Design the upright of a robot's pedestal. It carries the whole arm and houses a hanging loop of cables.

- Datum: centre of its lower end, on a flat foot plate with a 700 mm hole. Welded on.
- Top: welded under a flat ring, 720 mm inside and 830 mm outside, at a height of 761 mm. Leave room for welds on the ring.
- Cable loop: hangs from above to about 240 mm from the bottom, up to 330 mm from the axis. Hands must reach it from one side.
- Door over that opening: six M6 screws, 23 degrees to each side of its middle, at heights of 265, 430 and 595 mm.
- Loads: overturning 22 kN m, twist 7.8 kN m, weight of about 1400 kg.
- Dusty mill, indoors. 60 a year.

A ring above, a plate below and cables inside call for a round shell. I roll it from 10 mm S235, 780 mm across. It then stands well within the ring's metal, with 25 mm outside and 20 mm inside for the welds, and its 760 mm bore clears the loop.

The opening spans 40 degrees, about 270 mm round the shell, from 280 to 580 mm high. That passes both hands to the lower half of the loop and leaves closed shell above and below it. Beside the opening the section modulus is about 3.3e6 mm³, so 22 kN m gives 7 MPa. Strength is no issue, and the wall leaves enough for six M6 threads without bosses.

The window is laser-cut in the flat sheet, but its piece stays in on short tabs: without it the sheet would stay partly flat beside the opening, where the door must lie close. The sheet is then rolled and welded along one seam, the tabs are cut and ground off, and the door's holes are drilled and tapped in the round.

The model, in CadQuery:

```python
"""Column."""

import math
import cadquery as cq

COLUMN_D, COLUMN_H, SHELL_T = 780, 761, 10
COLUMN_WINDOW, DOOR, DOOR_EDGE = (40, 280, 580), (52, 360, 3), (3, 15)  # opening to the cables, toward -X: degrees, from, to; door: degrees, height, thickness; its screws, from its edges: degrees, height


def polar(r, angle):
    return r * math.cos(math.radians(angle)), r * math.sin(math.radians(angle))


DOOR_Z = (sum(COLUMN_WINDOW[1:]) - DOOR[1]) / 2
DOOR_HOLES = [(0, DOOR_Z + z) for z in (DOOR_EDGE[1], DOOR[1] / 2, DOOR[1] - DOOR_EDGE[1])]


def shell_window(d, angle, low, high):
    """Opens a rolled shell toward -X."""
    return (
        cq.Workplane("XY", origin=(0, 0, low))
        .polyline([(0, 0), polar(d, 180 - angle / 2), polar(d, 180 + angle / 2)])
        .close()
        .extrude(high - low)
    )


column = (
    cq.Workplane("XY")
    .circle(COLUMN_D / 2)
    .circle(COLUMN_D / 2 - SHELL_T)
    .extrude(COLUMN_H)
    .cut(shell_window(COLUMN_D, *COLUMN_WINDOW))
)

screws = (
    cq.Workplane("YZ", origin=(COLUMN_D / 2 + DOOR[2], 0, 0))
    .pushPoints(DOOR_HOLES)
    .circle(6 / 2)
    .extrude(-(DOOR[2] + SHELL_T + 1))
)
for angle in (DOOR_EDGE[0], DOOR[0] - DOOR_EDGE[0]):
    column = column.cut(screws.rotate((0, 0, 0), (0, 0, 1), 180 + DOOR[0] / 2 - angle))

result = column
```
